A strap closes a soft sleeve round the forearm by folding back through a wire loop. Something has to anchor that loop to the sleeve.

- The loop is welded from 2.5 mm wire; its opening is 27.5 mm long and 6.5 mm wide, and the strap shares it
- The anchor is sewn to the sleeve's knitted outer face, whose radius is between 28 and 39 mm depending on the place; at the two places nearest the wrist this knit ends about 8 mm short of the bar that the anchor holds
- Pull on the loop: 45 N, along the surface
- The loop must be free to tilt as the strap is set
- It is worn against clothing and washed with the sleeve

Each sleeve has four such places, which makes 80 anchors a year, all the same.

A length of nylon webbing folded round one bar of the loop needs no hardware and lets the loop tilt. It is cut from 25 mm tape, which leaves 1.25 mm at each end of the 27.5 mm opening and so stays out of the loop's rounded corners.

The tape is 1 mm thick. Two legs share the 45 N, so the stress is 45 / (2 × 25 × 1) = 0.9 MPa, very little for webbing. The stitching matters more, and for that both legs run 17 mm back from the loop. Pressed together behind the wire, they can be sewn through over most of that length. At the two places nearest the wrist only the last 9 mm or so lie on the knit. A box of stitches 20 by 5 mm still fits there: at 2.5 mm a stitch it has 20, which bear 45 / 20 = 2.3 N each, little for sewing thread.

The fold fits closely round the wire, with 0.05 mm of play. The inner leg is drawn to a 40 mm curve, but the webbing is limp enough to follow the tighter places, so one piece serves all four.

The part in CadQuery (millimetres):

```python
"""Loop tab."""

import cadquery as cq
from math import asin, atan2, copysign, cos, degrees, radians, sin

STRAP_W = 25
STRAP_T = 1
LOOP_WIRE = 2.5
TAB_R, TAB_L = 40, 17
FOLD_PLAY, FOLD_RISE = 0.05, 0.1


def polar(r, angle):
    return cq.Vector(r * cos(radians(angle)), r * sin(radians(angle)), 0)


def wound(circles, first, last):
    """A tape's way round circles (centre, radius; clockwise if negative), between two angles on the outer ones: centre, radius, start and sweep of each arc."""
    ends = [first]
    for (a, ra), (b, rb) in zip(circles, circles[1:]):
        heading = degrees(atan2((b - a).y, (b - a).x) - asin((rb - ra) / (b - a).Length))
        ends += [heading - copysign(90, ra), heading - copysign(90, rb)]
    ends.append(last)
    return [(centre, abs(r), start, copysign((end - start) * copysign(1, r) % 360, r)) for (centre, r), start, end in zip(circles, ends[::2], ends[1::2])]


def fold_r(wire, thick):
    return (wire + thick) / 2 + FOLD_PLAY


def bar_r(r, wire, thick):
    """How far from the arm's axis a loop's bars lie, on a tape of radius r."""
    return r + fold_r(wire, thick) + FOLD_RISE


def tab_way():
    centre, end = cq.Vector(-bar_r(TAB_R, LOOP_WIRE, STRAP_T), 0, 0), -degrees(TAB_L / TAB_R)
    return wound([(centre, TAB_R), (cq.Vector(0, 0, 0), -fold_r(LOOP_WIRE, STRAP_T)), (centre, -TAB_R - STRAP_T - FOLD_PLAY)], end, end)


arcs = tab_way()
thick = STRAP_T
wide = STRAP_W

sides = [[[centre + polar(r + way * copysign(thick / 2, sweep), start + sweep * f) for f in (0, 0.5, 1)] for centre, r, start, sweep in arcs] for way in (1, -1)]

# out along one side of the tape, back along the other
outline = sides[0] + [points[::-1] for points in reversed(sides[1])]

start, middle, end = outline[0]
profile = cq.Workplane("XY").moveTo(start.x, start.y).threePointArc(middle, end)
for start, middle, end in outline[1:]:
    profile = profile.lineTo(start.x, start.y).threePointArc(middle, end)

result = profile.close().extrude(wide / 2, both=True)
```
